A small robot arm stands loose on a school bench, and this part is its foot and work surface. The arm's lowest servo sits on it. Measured from the arm's vertical axis, the servo's case reaches 11.25 mm forward, 35.25 mm back and 14.25 mm to each side. It has four M2.5 threads at 11 mm to each side, 8 mm forward and 32 mm back, and each thread starts 3 mm inside the case. In the worst case the arm holds 0.5 kg at 380 mm from the axis in any direction, with another 0.5 kg of its own weight about 210 mm out, and nothing may tip. Students want as much surface in front of the arm as they can get. The bench space is 350 × 350 mm, the mass allowance is 2.8 kg, and 2,000 are needed a year.

Weight and spread keep the arm standing, so a plain thick plate does the job: 300 × 300 × 10 mm of 6061-T6, 2.43 kg. The servo's holes lie close to the rear edge, which is 36 mm behind the axis and leaves about 250 mm of clear surface in front.

The worst load is then one held out behind. About the rear edge it tips with 0.5 × 9.81 × 0.344 + 0.5 × 9.81 × 0.174 = 2.5 N·m, and the plate holds with 2.43 × 9.81 × 0.15 = 3.6 N·m. At 5 mm thick it would hold 1.8 and fall.

The screws come from below. Their counterbores, 5 mm wide and 3 mm deep, sink an M2.5 head by 0.5 mm, so the plate lies flat. The 7 mm left above each head carries the clamping. The plate is milled, with its corners clipped by 5 mm and its edges broken by 0.4 mm for students' hands, then clear anodised.

The model, in CadQuery:

```python
"""Base plate."""

import cadquery as cq

M25_CLEAR = 2.7
CORNER_X, CORNER_NOSE, CORNER_TAIL = 11, 8, -32
NOSE_CORNERS = [(s * CORNER_X, CORNER_NOSE) for s in (-1, 1)]
TAIL_CORNERS = [(s * CORNER_X, CORNER_TAIL) for s in (-1, 1)]
CORNERS = NOSE_CORNERS + TAIL_CORNERS
PLATE, PLATE_T, PLATE_CORNER, PLATE_REAR, PLATE_EDGE = 300, 10, 5, 36, 0.4
PLATE_SEAT_D, PLATE_SEAT = 5, 3


plate = (
    cq.Workplane("XY", origin=(0, PLATE_REAR - PLATE / 2, 0))
    .box(PLATE, PLATE, PLATE_T, centered=(True, True, False))
    .edges("|Z")
    .chamfer(PLATE_CORNER)
    .faces("|Z")
    .edges()
    .chamfer(PLATE_EDGE)
    .faces("<Z")
    .workplane(origin=(0, 0, 0))
    .pushPoints(CORNERS)
    .cboreHole(M25_CLEAR, PLATE_SEAT_D, PLATE_SEAT)
)

result = plate
```
